Between a knee brace's hard shells and the wearer's leg lies a soft lining, which is taken off to be washed.

- Shell: 78 mm high and 1.5 mm thick. Its outer face has a flat 24 mm wide, then curves at 62 mm radius through 44° on each side, but only 31° behind the thigh.
- Leave 1.5 mm between shell and lining for a removable fastening.
- A 25 mm binding tape is folded round the edge and sewn through.
- No edge of the shell may touch the skin.
- Load: up to 120 N fore and aft, shared with a strap.
- Sweat and frequent washing.
- 12,000 a year.

At 12,000 a year in one flat outline, a steel-rule die is the cheap way to cut this, and fabric-faced foam bends round the shell by itself.

The foam is 6 mm thick. It is 92 mm high, so it stands 7 mm past the shell above and below. Along the leg's girth it follows the curve through 52° and runs on straight for another 15 mm, which covers the shell's ends too. Laid flat, it is about 156 mm long at mid-thickness.

The foam past the shell has only the strap behind it. At the foam's inner radius of 53 mm, the shell backs a depth of 53 × (1 − cos 44°) = 15 mm, and behind the thigh 53 × (1 − cos 31°) = 7.6 mm. If one wing took the whole 120 N, it would press with 120 / (78 × 15) = 0.10 MPa, and behind the thigh with 120 / (78 × 7.6) = 0.20 MPa. That squeezes soft foam nearly flat, so the strap must be drawn tight and take most of the load.

The corners have a radius of 22 mm, so the binding goes round them without sharp pleats.

The model, in build123d:

```python
"""Cuff pad."""

import math
from build123d import *

CUFF = dict(r=62, shell=44, wrap=52, wing=15, corner=15, fastener=10, patch=(10, 30), front=59, lead=16, front_r=30)
SHELL_T = 1.5
SHELL_FLAT = 12
PAD_H = 92
PAD_T = 6
PAD_CORNER = 22
FASTENER_T = 1.5
PAD_AT = SHELL_T + FASTENER_T


def sin(a): return math.sin(math.radians(a))


def cos(a): return math.cos(math.radians(a))


def walk(run):
    """The point and heading at the start, middle and end of each step."""
    (x, y), heading, steps = run
    for step in steps:
        states = []
        for f in (0, 0.5, 1):
            if isinstance(step, tuple):
                r, h = math.copysign(step[0], step[1]), heading + f * step[1]
                states.append((x + r * (sin(h) - sin(heading)), y - r * (cos(h) - cos(heading)), h))
            else:
                states.append((x + f * step * cos(heading), y + f * step * sin(heading), heading))
        x, y, heading = states[-1]
        yield states


def end_of(run):
    return list(walk(run))[-1][-1]


def beside(state, right, ahead=0):
    x, y, h = state
    return (x + right * sin(h) + ahead * cos(h), y - right * cos(h) + ahead * sin(h))


def band(run, near, far, plane=Plane.XY):
    """The strip that lies from near to far on the right of a run."""
    states = list(walk(run))
    with BuildSketch(plane) as s:
        with BuildLine():
            for step, three in zip(run[2], states):
                for right in (near, far):
                    points = [beside(state, right) for state in three]
                    ThreePointArc(*points) if isinstance(step, tuple) else Line(points[0], points[2])
            for state in (states[0][0], states[-1][-1]):
                Line(beside(state, near), beside(state, far))
        make_face()
    return s.sketch


def cuff_run(cuff, angle, wing):
    """Along the outer face of a shell from front to rear, and straight on for the length of a wing."""  # bent evenly, not to one wearer's leg
    half = [SHELL_FLAT, (cuff["r"], angle), wing]
    x, y, _ = end_of(((0, 0), 0, half))
    return (-x, y), -angle, [wing, half[1], 2 * SHELL_FLAT, half[1], wing]


cuff = CUFF
grow = 0
swell = 0

run, t = cuff_run(cuff, cuff["wrap"], cuff["wing"] + grow), PAD_T + 2 * swell
with BuildPart() as p:
    extrude(band(run, -PAD_AT - PAD_T - swell, -PAD_AT + swell), amount=PAD_H / 2 + grow, both=True)
    fillet([e for e in p.edges().filter_by(GeomType.LINE) if abs(e.length - t) < 0.001], PAD_CORNER + grow)

result = p.part
```
